- Part of the oil cylinder that balances a robot's arm: the tube in which the piston runs.
- Datum: the tube's rear end, on the flat face of a steel eye block 84 mm square, to which it must be joined for good.
- Front: a steel manifold, 84 mm high. Its socket is bored to suit the tube, begins at 274 mm and has its floor at 282 mm. That joint must be oil-tight.
- Piston: 28 mm long. Its guide band runs at 63 mm, and its rear face travels from 3 to 239 mm.
- Piston seal: 64.8 mm across when free. It comes in from the front, through the manifold's wider bore, and must not be cut.
- Oil: 116 bar at work, 150 bar at most, on the front side of the piston. It pulls the tube lengthwise with 27 kN.
- The piston strokes at every pick.
- 300 a year.

Bore and length follow from the neighbours: 63 mm inside and 282 mm from the eye to the socket's floor. I choose the wall, the seal's way in and the steel.

The outside is 76 mm, a wall of 6.5 mm. At 150 bar the hoop stress at the bore is 81 MPa. The front end is opened by a cone, from 63 to 66.3 mm over the last 4.5 mm, which is 20° a side. The free seal of 64.8 mm enters it and is squeezed gently. There the wall falls to 4.85 mm and the stress rises to about 110 MPa, even without the socket's support. In normal travel the piston's front face stops at 267 mm, about 10 mm short of the cone.

S355 bears this and can be welded at both ends, which carries the pull and seals the front. The barrel is bored and turned from hydraulic tube, and the bore is then honed, because the seal slides on it at every pick.

The part in build123d (millimetres):

```python
"""Cylinder barrel, along z. Its rear end, from which the brief measures, is at z = 59; z = 0 is the axis of the eye block's pivot."""

import math
from typing import NamedTuple
from build123d import *

LEAD_IN = 0.8
Z = Vector(0, 0, 1)


class Pocket(NamedTuple):
    """A milled pocket, whose outline lies on the plane of its floor. stock: the most that stands inside its wall before."""
    floor: Plane
    circles: list
    depth: float
    stock: float

    @property
    def out(self):
        return self.floor.z_dir

    def solid(self):
        rims = [outline(self.circles, z, grow).outer_wire() for z, grow in ((0, 0), (self.depth - LEAD_IN, 0), (self.depth, LEAD_IN))]
        return self.floor * Solid.make_loft(rims, ruled=True)


class Turned(NamedTuple):
    """A piece of the lathe: its outside and its bore as (diameter, z) with z rising. Square outer corners get the chamfer."""
    outside: list
    inside: list = []
    chamfer: float = 0.5

    def points(self):
        back = self.inside[::-1] or [(0, self.outside[-1][1]), (0, self.outside[0][1])]
        corners, points = [Vector(d / 2, z) for d, z in self.outside + back], []
        for a, b, c in zip(corners[-1:] + corners, corners, corners[1:] + corners[:1]):
            u, v = (b - a).normalized(), (c - b).normalized()
            square = b.X > 0 and u.cross(v).Z > 0.99 and min((b - a).length, (c - b).length) > 2.5 * self.chamfer > 0
            points += [b - u * self.chamfer, b + v * self.chamfer] if square else [b]
        return [(p.X, p.Y) for p in points]


def steps(start, *lands):
    """(diameter, z) points of lands that follow each other from start, each as (diameter, z at its end)."""
    starts = [start] + [z for _, z in lands]
    return [p for (d, z1), z0 in zip(lands, starts) for p in ((d, z0), (d, z1))]


def standing(spot, out):
    return Plane(Vector(spot), z_dir=out).location


def machine(*features):
    """Cuts holes, seats, flats, grooves and pockets out of the piece that is being built."""
    for feature in features:
        if isinstance(feature, Pocket):
            add(feature.solid(), mode=Mode.SUBTRACT, clean=False)
        else:
            tool = feature.tool()
            add([standing(spot, feature.out) * tool for spot in feature.spots], mode=Mode.SUBTRACT, clean=False)


def half_section(points):
    """The face that (radius, z) points enclose."""
    return Face(Wire.make_polygon([(r, 0, z) for r, z in points]))


def outline(circles, z=0.0, grow=0.0):
    """The face inside a line laid anticlockwise round circles (x, y, radius). A negative radius is a hollow curve, 0 a sharp corner, and a radius alone an arc that touches both neighbours."""
    def circle(before, this, after):
        if isinstance(this, tuple):
            return Vector(*this[:2], z), this[2] + grow
        a, b, to_a, to_b = Vector(*before[:2], z), Vector(*after[:2], z), abs(this - before[2]), abs(this - after[2])
        way = (b - a).normalized()
        along = (to_a ** 2 - to_b ** 2) / (2 * (b - a).length) + (b - a).length / 2
        return a + way * along + Z.cross(way) * math.copysign(math.sqrt(to_a ** 2 - along ** 2), this), this + grow

    circles = [circle(*three) for three in zip(circles[-1:] + circles, circles, circles[1:] + circles[:1])]
    if len(circles) == 1:
        return Face(Wire.make_circle(circles[0][1], Plane(circles[0][0])))
    pairs = list(zip(circles, circles[1:] + circles[:1]))
    ways = [math.atan2((b - a).Y, (b - a).X) + math.asin(round((ra - rb) / (b - a).length, 12)) for (a, ra), (b, rb) in pairs]
    right = lambda way: Vector(math.sin(way), -math.cos(way))
    edges = []
    for ((a, ra), (b, rb)), before, way in zip(pairs, ways[-1:] + ways, ways):
        if ra:
            turn = (way - before) % math.tau - math.tau * (ra < 0)
            edges.append(Edge.make_three_point_arc(*(a + right(before + turn * t) * ra for t in (0, 0.5, 1))))
        if (b - a).length - abs(ra - rb) > 1e-6:
            edges.append(Edge.make_line(a + right(way) * ra, b + right(way) * rb))
    return Face(Wire(edges))


def turned_piece(profile, *features):
    with BuildPart() as piece:
        revolve(half_section(profile.points()), Axis.Z)
        machine(*features)
    return piece.part


BORE = 63
BARREL_X = (59, 341)
BARREL = Turned(steps(BARREL_X[0], (76, BARREL_X[1])), steps(BARREL_X[0], (BORE, BARREL_X[1] - 4.5)) + [(BORE + 3.3, BARREL_X[1])])

result = turned_piece(BARREL)
```
